Six legs carry a spraying drone, and this part fixes the top of one to the flat underside of its body. The leg is a 20.6 mm tube that leans outward by 23.5 degrees; take as datum the point where its axis meets the plate. The tube ends 9 mm short of that point along the axis and is held by an M3 cross bolt 26 mm from it. Four M3 × 8 screws come down through the 1.9 mm plate, 19 and 27 mm inboard and 7 mm to either side. If the loaded craft lands on one skid's tip, an end leg takes about 540 N upright, 171 mm outboard. That is up to 93 N m here, less whatever the tank and its neighbours take. 1,800 a year, outdoors.

The landing tries to lever the inboard screws out of their threads, so the part is a sleeve and a flange in one piece, milled from 6061-T6.

The flange reaches 31 mm inboard and is 6 mm thick, tapped right through. The socket pivots on its outer edge, 13.5 mm outboard, so the screw rows work at levers of 32.5 and 40.5 mm. At the full 93 N m the far screws pull with about 700 N each, against some 2.2 kN for a stainless M3. A 3.3 mm fillet joins flange and sleeve. The real share of the tank and the other legs needs a drop test.

The sleeve holds 29 mm of tube in a 20.75 mm bore with a lead-in. It is 26 mm round, with two flats 24.8 mm apart that seat the bolt's head and nut squarely. The bore ends in a shoulder, so every leg stops at the same depth. Black anodising finishes it.

CAD program (FreeCAD, mm):

```python
"""Leg socket. Round the point where the leg's axis meets the lower plate."""

import math
import FreeCAD as App
import Part
from FreeCAD import Vector

ARM_Z = 435  # the arms' axes over the floor
M3_CLEAR = 3.4
LEAD_IN = 0.5
PLATE_GAP = 44
LOWER_T = 1.9
DECK_Z = ARM_Z - PLATE_GAP / 2  # top of the lower plate
BELLY_Z = DECK_Z - LOWER_T
WEB_R = 3.3
FOAM_D = 34
SKID_Z = FOAM_D / 2
LEAN = 23.5
LEG_BORE = 20.75
COS, TAN = math.cos(math.radians(LEAN)), math.tan(math.radians(LEAN))
LEG_L = (BELLY_Z - SKID_Z) / COS
UPPER_LEG = (102, LEG_L - 9)
SOCKET_L, SOCKET_OD, SOCKET_FLAT, SOCKET_NECK, SOCKET_BOLT = 38, 26, 12.4, 11, 26
SOCKET_FLANGE, SOCKET_FLANGE_T = 31, 6
SOCKET_SCREWS = [(x, y) for x in (-27, -19) for y in (-7, 7)]


def rod(start, way, d, length):
    """A cylinder from a point along a direction: a boss to add or a hole to subtract."""
    return Part.makeCylinder(d / 2, length, start, way)


def funnel(mouth, way, d, size=LEAD_IN):
    """The lead-in chamfer at the mouth of a bore."""
    return Part.makeCone(d / 2 + size, d / 2, size, mouth, way)


ALONG_LEG = App.Placement(Vector(0, 0, 0), App.Rotation(Vector(0, 1, 0), -LEAN))  # a right-hand leg's frame


def on_leg(across, along):
    """A point of a side view, given across a leg and along it."""
    return ALONG_LEG.multVec(Vector(across, 0, along))


up, across, w = on_leg(0, 1), on_leg(1, 0), SOCKET_FLAT

# side view, with the flange running into the socket at the inside corner
corner = Vector(-w / COS + SOCKET_FLANGE_T * TAN, 0, -SOCKET_FLANGE_T)
side = [
    Vector(w / COS, 0, 0),
    Vector(-SOCKET_FLANGE, 0, 0),
    Vector(-SOCKET_FLANGE, 0, -SOCKET_FLANGE_T),
    corner,
    on_leg(-w, -SOCKET_L),
    on_leg(w, -SOCKET_L),
]
half = SOCKET_OD / 2 + 0.25
face = Part.Face(Part.makePolygon(side + side[:1]))
socket = face.translated(Vector(0, -half, 0)).extrude(Vector(0, 2 * half, 0))
socket = socket.makeFillet(WEB_R, [e for e in socket.Edges if e.CenterOfMass.distanceToPoint(corner) < 0.01])

# round the socket below its neck
low = -SOCKET_NECK - SOCKET_L
around = Part.makeBox(2 * w + 1, 30, SOCKET_L, Vector(-w - 0.5, -15, low))
around = around.cut(Part.makeCylinder(SOCKET_OD / 2, SOCKET_L, Vector(0, 0, low)))
socket = socket.cut(around.transformed(ALONG_LEG.toMatrix()))

mouth = on_leg(0, -SOCKET_L)
socket = socket.cut(rod(mouth, up, LEG_BORE, SOCKET_L - LEG_L + UPPER_LEG[1]))
socket = socket.cut(funnel(mouth, up, LEG_BORE))
socket = socket.cut(rod(on_leg(-13, -SOCKET_BOLT), across, M3_CLEAR, 26))
for x, y in SOCKET_SCREWS:
    socket = socket.cut(rod(Vector(x, y, 0), Vector(0, 0, -1), 3, SOCKET_FLANGE_T + 1))

result = socket
Part.show(result)
```
